Four of the drone's six motor pods show a green light to the pilot below, so we need 800 of these lenses a year. The light comes from two white LEDs, and the lens must turn it green.

It sits on a flat land under the pod, 34.5 mm by 16. The datum is the middle of that land. A light board 17 x 10 x 1 mm is stuck there, long the same way, and must be covered. So must the 3 mm hole that its leads come through, 4 mm from the middle across the land. Two tapped M2.5 holes lie 13.5 mm either side of the middle on the long line; their button heads are 4.7 across.

Expect rain, spray, vibration and the odd knock from grass. There is no other load.

Tinted polycarbonate gives the colour and takes knocks, and 800 a year justify a small mould.

The lens is a hollow dome on a flange. The flange is 34 x 14 x 1.5 and stays inside the land. The dome is 21 x 14 at its foot and the whole stands 6.5 high. It ends 10.5 mm from the middle, so the screw heads, which begin at 11.15, sit flat beside it.

Inside, the room is 18.8 x 11.8 at its mouth, 0.9 mm clear of the board all round. The roof is 1.2 mm thick and the sides about the same, so it cools evenly and the tint looks even.

The lens hangs dome down and has no drain. Fitted dry, it would let water creep in under the flange or through the lead hole, stand up to 5.3 mm deep and reach the live board. So both ways in are sealed with neutral-cure silicone of the alkoxy kind; the oxime kind can crack polycarbonate. Fill the lead hole as the board is stuck on, and lay a 1 mm bead on the flange, all round the room's mouth and inside the screw holes, before the lens is screwed down. Beside the room the flange is 1.1 mm wide, so the bead has its place there; wipe off what squeezes out.

Sides inside and out taper by 5°, and the mould opens straight along the dome. The two 2.9 mm screw holes point the same way and need no slides. The gate is at the end of the flange, away from the light.

CAD program (CadQuery, mm):

```python
"""Green lens, long along x, drawn dome up. z = 0 is the face on the pod's land, under its middle; once fitted, z points down."""

import cadquery as cq

CLEAR = {2.5: 2.9, 3: 3.4, 4: 4.5, 5: 5.5, 6: 6.6}
LIGHT_SCREW_Y = 13.5
LENS_FLANGE, LENS_DOME, LENS_WALL = (34, 14, 1.5), (21, 14, 6.5), 1.2


def pad(size, radius):
    """A rectangle with round corners."""
    return cq.Sketch().rect(size[0], size[1]).vertices().fillet(radius)


# sealed to the land with a bead of alkoxy silicone round the room
flange = cq.Workplane("XY").placeSketch(pad(LENS_FLANGE, 4)).extrude(LENS_FLANGE[2])
dome = (
    cq.Workplane("XY", origin=(0, 0, LENS_FLANGE[2]))
    .placeSketch(pad(LENS_DOME, 4))
    .extrude(LENS_DOME[2] - LENS_FLANGE[2], taper=5)
    .faces(">Z")
    .edges()
    .fillet(2.2)
)
room = (
    cq.Workplane("XY")
    .placeSketch(pad([size - 2 * LENS_WALL + 0.2 for size in LENS_DOME], 2.9))
    .extrude(LENS_DOME[2] - LENS_WALL, taper=5)
    .faces(">Z")
    .edges()
    .fillet(1)
)
holes = (
    cq.Workplane("XY")
    .pushPoints([(-LIGHT_SCREW_Y, 0), (LIGHT_SCREW_Y, 0)])
    .circle(CLEAR[2.5] / 2)
    .extrude(LENS_FLANGE[2])
)

result = flange.union(dome).cut(room).cut(holes)
```
